On the roof of each of two chemical drum cabinets a round gauge shows the exhaust suction, and this panel holds it upright in the front of its box; 40 are needed a year, for room air with traces of acid fume. The panel stands on the polypropylene roof and closes a bent polypropylene cover that is 148 mm wide and 148 mm high inside, with 10 mm radii at the top, flush with the cover's front edge. The gauge weighs 0.5 kg and is centred 73 mm above the roof, with a bezel 136 mm across and 6 mm thick that must end flush with the panel and a body 118 mm across behind it; a 3 mm clear window lies over both, with four 4.5 mm holes at 134 x 130 mm about the gauge's centre. The gauge's 6 mm sensing tube runs through a 6.5 mm hole in the cover's left side into the body, 18 mm behind the front, and keeps the gauge from turning.

The gauge can be held without screws of its own if the window traps its bezel. So the panel has a stepped hole: 136.2 mm across and 6 mm deep for the bezel, then 119 mm right through for the body. That leaves a shoulder 8.6 mm wide behind the bezel, and the window closes over the front.

Polypropylene sheet 12 mm thick gives 6 mm for the recess and 6 mm for the shoulder. It also welds to the cover and the roof and stands the fumes. Stepped hole and outline are routed, with 10 mm radii at the top to follow the cover.

The large recess leaves only 5 to 7 mm of plastic at the panel's edges, which the welded cover and roof support. The four M4 threads for the window therefore sit in the corners, where there is more material. An M4 x 12 screw passes the 3 mm window and engages 9 mm of thread.

The part in OpenSCAD (millimetres):

```openscad
/* Gauge box front. The origin is the middle of its front face, 74 mm above the roof; y is up and z points to the front. */

$fn = 192;

M4 = [4, 0.7];
WALL = 12;
BOX_W = 168;
BOX_H = 158;
BOX_R = 20;
BOX_T = 10;
BOX_END = [BOX_T - BOX_W / 2, BOX_W / 2 - BOX_T, 0, BOX_H - BOX_T];
DIAL_Z = 73;
DIAL_BEZEL = 136;
DIAL_BODY = 118;
DIAL_RIM = 6;
WINDOW_SCREWS = [134, 130];
eps = 0.01;

function mid(panel) = [(panel[0] + panel[1]) / 2, (panel[2] + panel[3]) / 2];

function span(panel) = [panel[1] - panel[0], panel[3] - panel[2]];

function corners(across, up) =
    [for (i = [-1, 1], j = [-1, 1]) [i * across / 2, j * up / 2]];

// A centred plate under z = 0, with its two upper corners rounded.
module board(panel, thickness = WALL, radius) {
    size = span(panel);
    translate([0, 0, -thickness])
        linear_extrude(thickness)
            hull() {
                translate(-size / 2)
                    square([size[0], size[1] - radius]);
                for (i = [-1, 1])
                    translate([i * (size[0] / 2 - radius), size[1] / 2 - radius])
                        circle(radius);
            }
}

module drill(places, d, depth = WALL + eps) {
    for (place = places)
        translate([place[0], place[1], -depth])
            cylinder(d = d, h = depth + eps);
}

module gauge_end() {
    board(BOX_END, radius = BOX_R - BOX_T);
}

difference() {
    gauge_end();
    // The holes' places count from the gauge's centre, 73 mm above the panel's foot.
    translate([0, DIAL_Z] - mid(BOX_END)) {
        drill([[0, 0]], DIAL_BEZEL + 0.2, DIAL_RIM);
        drill([[0, 0]], DIAL_BODY + 1);
        drill(corners(WINDOW_SCREWS[0], WINDOW_SCREWS[1]), M4[0]);
    }
}
```
